- In a tape feeder, a driven roller pulls the cover foil off the tape. This part presses the foil on the roller, then turns it down into a bin.
- Datum: y = 0 over the roller's axis, x = 0 at the outer face of the feeder's plate, z = 0 at the top of a land on that plate.
- Land: x 0 to 2, y 24 to 42. The plate is stainless steel, and the part is laser-welded to the land.
- Roller's tyre: 20 mm in diameter, x 4.9 to 10.1, with its top at z 0.4. The foil leaves toward −y.
- Room: x up to 10.3.
- The foil peels with 1.3 N at most. The pressure must let a rubber tyre pull that without slipping.
- 3,200 a year; it stays pressed for the feeder's whole life.

Pressure that lasts for years, in a gap without room for a coil spring, suggests a leaf. It is half-hard stainless sheet of 0.8 mm, laser-cut, with one bend.

The root covers the land's 18 mm and is 9.9 mm wide. From there an arm 5 mm wide runs over the tyre, with a free length of 24 mm. The tyre lifts it by 0.4 mm. At about 8.9 N/mm that presses with up to 3.6 N and bends the arm with 160 MPa, well within half-hard sheet. To pull 1.3 N, the tyre's friction must exceed the leaf's by about 0.4, which rubber against smooth steel should give.

Beside the arm the sheet is cut away, so it bears on the tyre alone. Past the roller, 8 mm behind its axis, the tip bends down by 7 mm and steers the foil into the bin.

CAD program (build123d, mm):

```python
"""Peel leaf."""

from functools import cache
from build123d import *

FEEDER_PLATE_X = (0.1, 2.1)
WINDOW_T = 0.8
ROLLER_Y = -292
LEAF_ROOT_Y = (-268, -250)
ROLLER_X = (2.3, 10.2)
TYRE_X = 5
X = Vector(1, 0, 0)
Z = Vector(0, 0, 1)
SIDE = (Plane.YZ, X)
PLAN = (Plane.XY, Z)


def outline(*points):
    """A polygon through (u, v); a third number rounds that corner."""
    with BuildSketch() as sketch:
        Polygon(*[p[:2] for p in points], align=None)
        for u, v, radius in (p for p in points if len(p) > 2 and p[2]):
            fillet(sketch.vertices().sort_by_distance((u, v))[0], radius)
    return sketch.sketch


def rect(u0, u1, v0, v1, radius=0):
    return outline((u0, v0, radius), (u1, v0, radius), (u1, v1, radius), (u0, v1, radius))


def folded(t, r, *points):
    """Section of a bent sheet: one face runs through the points, the metal lies to its left, r is the inner radius."""
    line = [Vector(*p) for p in points]
    ways = [(b - a).normalized() for a, b in zip(line, line[1:])]
    near, far = [], []
    for k, p in enumerate(line):
        before, after = ways[max(k - 1, 0)], ways[min(k, len(ways) - 1)]
        turn = before.cross(after).Z
        q = p + Z.cross(before + after) * (t / (1 + before.dot(after)))
        radii = (0, 0) if abs(turn) < 1e-6 else (r + t, r) if turn > 0 else (r, r + t)
        near.append((p.X, p.Y, radii[0]))
        far.append((q.X, q.Y, radii[1]))
    return outline(*near, *reversed(far))


def pad(view, sketch, start, end, mode=Mode.ADD):
    """Extrudes a sketch between two stations on the view's axis."""
    plane, axis = view
    extrude(Pos(axis * min(start, end)) * (plane * sketch), amount=abs(end - start), dir=axis, mode=mode)


def cut(view, sketch, start, end):
    pad(view, sketch, start, end, Mode.SUBTRACT)


@cache
def make_peel_leaf():
    """Presses the cover foil on the peel roller; its tip turns the foil down into the bin.
    Here the roller's axis lies at y = -292, and the outer face of the feeder's plate at x = 0.1."""
    (y0, y1), x0, x1 = LEAF_ROOT_Y, FEEDER_PLATE_X[0], ROLLER_X[1] - 0.2
    with BuildPart() as leaf:
        pad(SIDE, folded(WINDOW_T, WINDOW_T, (ROLLER_Y - 16, -7), (ROLLER_Y - 8, 0), (y1, 0)), x0, x1)
        cut(PLAN, rect(x0 - 2, TYRE_X, ROLLER_Y - 20, y0, 1), -10, WINDOW_T)
    return leaf.part


result = make_peel_leaf()
```
